A sheet-metal control box, 76 mm wide outside, stands on the deck of a welding carriage, and two of these pieces tie it down, one inside each end wall. Measuring across the box from its outer face, the deck has M4 threads at 22 and 54 mm. The end wall has holes for M3 screws at 7.5 and 68.5 mm, 6 mm above the deck, put in from outside. The box's side walls are 1.5 mm sheet with bends that fill the first 3 mm at each side. The box weighs about 1 kg and gets knocked in transport. It must come off without reaching inside for nuts. 300 a year.

The job is to turn vertical deck screws into horizontal threads for the wall, and a short square bar does that with no bending or welding.

I saw it from 12 mm square 6061. The wall screws sit 6 mm up, so they enter at mid-height with 4.5 mm of metal above and below, and the 12 mm depth gives plenty of M3 thread. These holes are tapped right through, so either long face can meet the wall and one piece serves both ends. Two 4.5 mm holes take the M4 deck screws.

It is 69 mm long, from 3.5 to 72.5 mm, which keeps its square ends clear of the bends. It is hidden in the box, so it needs no coating.

The model, in CadQuery:

```python
"""Box bar."""

import cadquery as cq

CLEARANCE = {3: 3.4, 4: 4.5, 5: 5.5, 6: 6.6, 8: 8.5, 10: 10.5}
BOX_D = 76
SCREW_Y = (7.5, BOX_D - 7.5)
BAR_SIDE, BAR_SCREW_Y = 12, (22, BOX_D - 22)

half = BAR_SIDE / 2
result = (
    cq.Workplane("XY", origin=(0, BOX_D / 2, 0))
    .box(BAR_SIDE, BOX_D - 7, BAR_SIDE, centered=(True, True, False))
    .faces(">Z")
    .workplane(origin=(0, 0, BAR_SIDE))
    .pushPoints([(0, y) for y in BAR_SCREW_Y])
    .hole(CLEARANCE[4])
    .faces(">X")
    .workplane(origin=(half, 0, half))
    .pushPoints([(y, 0) for y in SCREW_Y])
    .hole(3)
)
```
